The rear axle beam of a mobile robot rocks 3 degrees each way about this pin, 300 of which are needed a year. Measured along the pin from the outer face of the first of two fixed blocks, the blocks fill 0 to 12 and 72.6 to 84.6 mm and have 20 mm bores, each with a radial M6 set screw at mid-thickness; the beam's two bronze bushes, also of 20 mm bore, lie at 12.3 to 32.3 and 52.3 to 72.3 mm, and their end play must survive tightening. When one wheel hits a sill the beam loads the pin with up to 3 kN across, 1 kN along and a tilting moment of 190 N m.

Tilting governs. The blocks' middles are 72.6 mm apart, so one block takes 190 / 0.0726 + 1,500 = 4.1 kN. At 16.3 mm from the bush's middle that bends the 20 mm pin to about 85 MPa, which is light for 42CrMo4. Hardening is there for wear: the pin is turned, induction hardened to 52 HRC and ground to 19.97 mm.

A 26 mm head bears on the first block, with flats 22 mm apart for a spanner. The ground length is 85.1 mm, 0.5 mm more than the blocks span. A washer and nut on the M12 end therefore seat on the pin's shoulder and can't squeeze the blocks onto the bushes.

Two milled flats, 8 mm long and 9 mm from the axis, meet the set screws. They stop the pin turning, and a screw's burr stays below the surface that slides through the bushes.

The model, in build123d:

```python
"""Pivot pin. A spanner holds its head against the nut, which seats on the shoulder and leaves the bushes their end play. A set screw in each block bears on a flat, where its mark can't score the bushes."""

from math import acos, hypot, sin, tan
from build123d import *

SLIP = 0.03  # off the shaft of a slip fit or a bonded seat
PIVOT_D, PIVOT_THREAD = 20, 12
BUSH_FLANGE_T = 3
SLEEVE_L = 54
BLOCK_T = 12
BLOCK_PLAY = 0.3
BLOCK_IN = SLEEVE_L / 2 + BUSH_FLANGE_T + BLOCK_PLAY
BLOCK_OUT = BLOCK_IN + BLOCK_T
PIVOT_SPANNER, PIVOT_FLAT, PIVOT_FLAT_L = 22, 9, 8  # across the head's flats; the set screws' flats, from the axis
DOWN = (Align.CENTER, Align.CENTER, Align.MAX)


def corners(outline):
    """For each corner (x, y) or (x, y, radius) of a closed outline: where its arc starts, its middle, its end, and its radius, negative if it turns right."""
    out = []
    for before, point, after in zip([outline[-1], *outline], outline, [*outline[1:], outline[0]]):
        radius, here = point[2] if len(point) > 2 else 0, Vector(*point[:2])
        back, on = (Vector(*before[:2]) - here).normalized(), (Vector(*after[:2]) - here).normalized()
        half = acos(max(-1, min(1, back.dot(on)))) / 2
        run = radius / tan(half)
        middle = here + (back + on).normalized() * (radius / sin(half) - radius) if radius else here
        out.append((here + back * run, middle, here + on * run, radius if on.cross(back).Z > 0 else -radius))
    return out


def sketch(outline, plane=Plane.XY):
    ends, edges = corners(outline), []
    for (start, middle, end, radius), following in zip(ends, [*ends[1:], ends[0]]):
        if radius:
            edges.append(Edge.make_three_point_arc(start, middle, end))
        if (following[0] - end).length > 1e-6:
            edges.append(Edge.make_line(end, following[0]))
    face = Face(Wire(edges))
    return plane * (face if face.normal_at().Z > 0 else -face)


def chamfered(profile):
    """A turned profile of (r, z) or (r, z, chamfer), with its chamfers drawn out."""
    out = []
    for before, point, after in zip([profile[-1], *profile], profile, [*profile[1:], profile[0]]):
        for other in (before, after) if len(point) > 2 else (None,):
            share = point[2] / hypot(other[0] - point[0], other[1] - point[1]) if other else 0
            out.append(tuple(point[i] + share * (other[i] - point[i]) if other else point[i] for i in (0, 1)))
    return out


def section(profile):
    return sketch(chamfered(profile), Plane.XZ)


PIVOT_SHOULDER, PIVOT_END, PIVOT_HEAD_D, PIVOT_HEAD_T = 2 * BLOCK_OUT + 0.5, 2 * BLOCK_OUT + 24, 26, 5
PIVOT_PIN_PROFILE = [(0, -PIVOT_HEAD_T), (PIVOT_HEAD_D / 2, -PIVOT_HEAD_T, 0.5), (PIVOT_HEAD_D / 2, 0), ((PIVOT_D - SLIP) / 2, 0), ((PIVOT_D - SLIP) / 2, PIVOT_SHOULDER, 1), (PIVOT_THREAD / 2, PIVOT_SHOULDER), (PIVOT_THREAD / 2, PIVOT_END, 1.2), (0, PIVOT_END)]
PIVOT_FLATS_Z = (BLOCK_T / 2, 2 * BLOCK_OUT - BLOCK_T / 2)

with BuildPart() as pin:
    revolve(section(PIVOT_PIN_PROFILE), Axis.Z)
    with GridLocations(PIVOT_SPANNER + PIVOT_HEAD_D, 0, 2, 1):
        Box(PIVOT_HEAD_D, PIVOT_HEAD_D, PIVOT_HEAD_T, align=DOWN, mode=Mode.SUBTRACT)
    with Locations(*[(0, -PIVOT_FLAT - PIVOT_D / 2, z) for z in PIVOT_FLATS_Z]):
        Box(PIVOT_D, PIVOT_D, PIVOT_FLAT_L, mode=Mode.SUBTRACT)

result = pin.part
```
